A castor has to be carried under each right-hand corner post of a machine cabinet. The posts are folded from 1.5 mm sheet, with inside radii of 1.5 mm. Sizes are in mm from the post's inside corner, x along the machine, y across.
- The castor's fork is welded on. It is 66 x 36 on top, centred at (41.5, 16.5). All of it needs support, level with the post's foot.
- Wall A of the post stands along y = 0 and ends with a return, x 61 to 62.5, in to y = 9. The other wall stands along x = 0 and ends with a return, y 63 to 64.5, out to x = 9.
- Beyond x = 62.5 a bottom rail continues wall A; its end may be notched. A side rail begins at y = 64.5.
- Load: 800 N, half of 160 kg on one wheel.
- The front and rear corners are mirror images. Dusty site. 1,600 a year.

The wheel's load acts 16.5 mm inside the post's wall A, so it bends whatever carries it: 800 × 16.5 = 13,200 N mm. Along that wall the plate has 72.5 mm of metal. At 4 mm thick this is 193 mm³ and 68 MPa. The post's own 1.5 mm would give about 485 MPa and fail, so a separate plate of S235 is needed.

The fork reaches to x = 74.5, which is 12 mm past the post. A tongue takes the plate on to 76.5, through a notch in the bottom rail, and bears the fork's whole length.

A slot 4 mm wide and 12 deep lets wall A's return through. A shallow step at the other side clears the flat of the second return by 0.5 mm, and next to it the edge meets the side rail for welding. A sharp corner at (0, 62.5) would run 0.3 mm into the inside radius of that return's bend, so it is rounded by 2 mm, like the corner at (0, 0).

The plate is flat, cut by laser. Turned over, it fits the other right-hand corner.

The part in FreeCAD (millimetres):

```python
"""Right foot plate."""

import FreeCAD as App
import Part
from FreeCAD import Vector

FRAME_T = 1.5
RIGHT_POST = 64
POST_SIDE = 66
REBATE = 12
FOOT_PLATE_T, FOOT_TONGUE = 4, 14  # each plate reaches past its post, into a notch of the long rail
FORK_W = 36


def outline(points, thickness):
    """A plate with these corners, centred on z = 0, each rounded by its third number if it has one."""
    corners = [Vector(p[0], p[1], -thickness / 2) for p in points]
    plate = Part.Face(Part.makePolygon(corners + corners[:1])).extrude(Vector(0, 0, thickness))
    for r in sorted({p[2] for p in points if len(p) == 3}):
        centres = [Vector(p[0], p[1], 0) for p in points if p[2:] == (r,)]
        edges = [e for e in plate.Edges if any(e.CenterOfMass.isEqual(c, 1e-4) for c in centres)]
        plate = plate.makeFillet(r, edges)
    return plate


face = RIGHT_POST

x, y, t = face - FRAME_T, POST_SIDE - FRAME_T, FOOT_PLATE_T
slot = [(x - t, 0), (x - t, REBATE, 1.5), (x, REBATE, 1.5), (x, -FRAME_T)]
tongue = [(x + FOOT_TONGUE, -FRAME_T), (x + FOOT_TONGUE, FORK_W, 6), (x - FOOT_TONGUE, y, 6)]

result = outline([(0, 0, 2), *slot, *tongue, (REBATE, y), (REBATE, y - 2), (0, y - 2, 2)], t)  # the radii of 2 clear the post's bends
Part.show(result)
```
